Background: inside an earthed steel can full of oil stands a pack of capacitor elements at 480 V. Something must part the two along the can's sides.

Heights are from the can's inside floor.
- Can inside: 111.8 x 91.2 mm, corner radius 14.4 mm, with a 3.4 mm radius round the floor.
- Pack: 109.8 x 89.2 mm over its end caps, corner radius 13.4 mm. It starts at 2.0 mm.
- An insulating sheet closes the top at 197.8 mm.
- The part is slid over the pack first, then both go into the can together.
- It must stand being dried under vacuum and soaked in oil, and let the oil in.
- 12,000 a year are needed.

Only 1.0 mm lies between pack and can on each side, and the part has to slide past both. I wrap kraft paper round a mandrel to a wall of 0.5 mm. That leaves 0.3 mm to the can and 0.2 mm to the pack. Paper takes up oil, and a wrapped tube has no open corner where bare steel could face the pack.

The tube is 111.2 x 90.6 mm outside and 195.5 mm high. Its lower edge sits 2.0 mm above the can's floor, level with the start of the pack. There the floor radius has closed in by just 0.3 mm, so the radius itself carries the tube. At the top 0.3 mm stays free below the sheet, so that closing the lid does not crush the paper.

CAD program (CadQuery, mm):

```python
"""Liner. Z = 0 is its lower edge, 2.0 mm above the can's inside floor.

The heights in the constants count from the can's underside, 0.6 mm below that floor.
"""

import cadquery as cq

CAN_L, CAN_W, CAN_R, CELL_H = 113, 92.4, 15, 203
CAN_T = 0.6
PANEL_DEPTH = 3
PANEL_Z = CELL_H - PANEL_DEPTH
INSULATOR_T = 1
UNDER_LID = PANEL_Z - CAN_T
INSULATOR_Z = UNDER_LID - INSULATOR_T
LINER_T = 0.5
LINER_PLAY = 0.3
LINER_Z = 2.6
LINER_H = INSULATOR_Z - LINER_Z - LINER_PLAY  # it stands in the can's foot radius


def can_outline(grow):
    """The can's plan, grown on all sides."""
    return (
        cq.Sketch()
        .rect(CAN_L + 2 * grow, CAN_W + 2 * grow)
        .vertices()
        .fillet(CAN_R + grow)
    )


liner = (
    cq.Workplane("XY")
    .placeSketch(can_outline(-CAN_T - LINER_PLAY))
    .extrude(LINER_H)
    .cut(
        cq.Workplane("XY")
        .placeSketch(can_outline(-CAN_T - LINER_PLAY - LINER_T))
        .extrude(LINER_H)
    )
)

result = liner
```
